- Closes the mouth of a sheet-metal cable duct and grips the cables, so that a pull outside doesn't reach their plugs.
- The duct's inside is 86 mm wide and 20 mm high over a flat deck, with 2 mm radii in its upper corners.
- Datum: the duct's centre line at deck level. Cable centres are 9 mm up.
- Cables of 9 mm lie at −33.75 and 11.25 mm; cables of 7 mm at −21 and 24 mm. Pairs of 2.6 mm leads, 6.6 mm across both, lie at −10.5 and 34.5 mm.
- All cables have plugs fitted and can't be threaded through holes.
- It may fill up to 10 mm of the duct's length.
- The duct is lowered over it, glued to it and screwed to the deck.
- Indoors, with some grease about; 180 a year.

Plugs rule out closed holes, so the piece is a comb: from each hole a plain cut runs to the lower edge. The comb is bent until the cut gapes, and the cable is pushed in through it. The duct is then lowered over it, and the glue between them keeps a pull on a cable from drawing the comb out. The deck bars the cuts' lower ends, and the duct's sides keep them from gaping. Slots open at full width would leave gaps under the cables, 4.5 mm high under the 9 mm ones and 5.5 mm under the 7 mm ones. With the cuts, rubber closes the mouth under every cable but for a slit 0.2 mm wide, one pass of the laser.

EPDM sheet 5 mm thick is soft enough to grip without cutting into a cable's jacket. It tolerates only traces of grease, so it must be wiped clean at service. The outline fills the duct's 86 × 20 mm and follows the 2 mm corners.

The holes are 0.4 mm narrower than the cables they grip: 8.6 mm for the 9 mm ones and 6.6 mm for the 7 mm ones. Each thin lead has its own hole of 2.2 mm, 4 mm from the other of its pair, and is gripped by 0.4 mm too. In a shared slot of 6.2 mm two leads could close up to 5.2 mm, so they would be guided but not gripped, and a pull on them would reach their plugs. The holes are centred on the cable's centre height, so a cable seats at 9 mm. The rubber between neighbouring holes is at least 4.1 mm wide, except between the two leads of a pair, where it is 1.8 mm. The tongue below that neck is soft, and is guided between the two leads by hand.

A laser cuts it from flat sheet, so these widths can be trimmed after a first fitting without a new tool.

The part in OpenSCAD (millimetres):

```openscad
// Cable grommet. A rubber comb for the duct's outer end, drawn lying flat: X runs across the duct from its centre line, Y up from the deck.

$fn = 96;

SHEET_T = 2;
DUCT_W = 90;
DUCT_H = 22;
GROMMET_T = 5;
CABLE_H = 9;
GROMMET_HOLES = [[8.6, [0]], [6.6, [0]], [2.2, [-2, 2]]];  // motor, encoder, limit switches: diameter, and places about the lane
CUT_W = 0.2;  // one pass of the laser, from each hole to the lower edge
DRIVE_AT = 30;
FRONT_SOCKETS = [[-15, -42], [2, -10], [16, 20]];  // motor, encoder, limit switches: across, height

// How far a lead lies from the middle of its duct.
function lane(side, socket) = 0.75 * (side * DRIVE_AT + FRONT_SOCKETS[socket][0]);

module outline() {
    w = DUCT_W - 2 * SHEET_T;
    h = DUCT_H - SHEET_T;
    hull() {
        translate([-w / 2, 0])
            square([w, h - SHEET_T]);
        for (side = [1, -1])
            translate([side * (w / 2 - SHEET_T), h - SHEET_T])
                circle(r = SHEET_T);
    }
}

module cable_hole(d) {
    square([CUT_W, 2 * CABLE_H], center = true);
    translate([0, CABLE_H])
        circle(d = d);
}

linear_extrude(height = GROMMET_T)
    difference() {
        outline();
        for (socket = [0 : len(GROMMET_HOLES) - 1], side = [1, -1], shift = GROMMET_HOLES[socket][1])
            translate([lane(side, socket) + shift, 0])
                cable_hole(GROMMET_HOLES[socket][0]);
    }
```
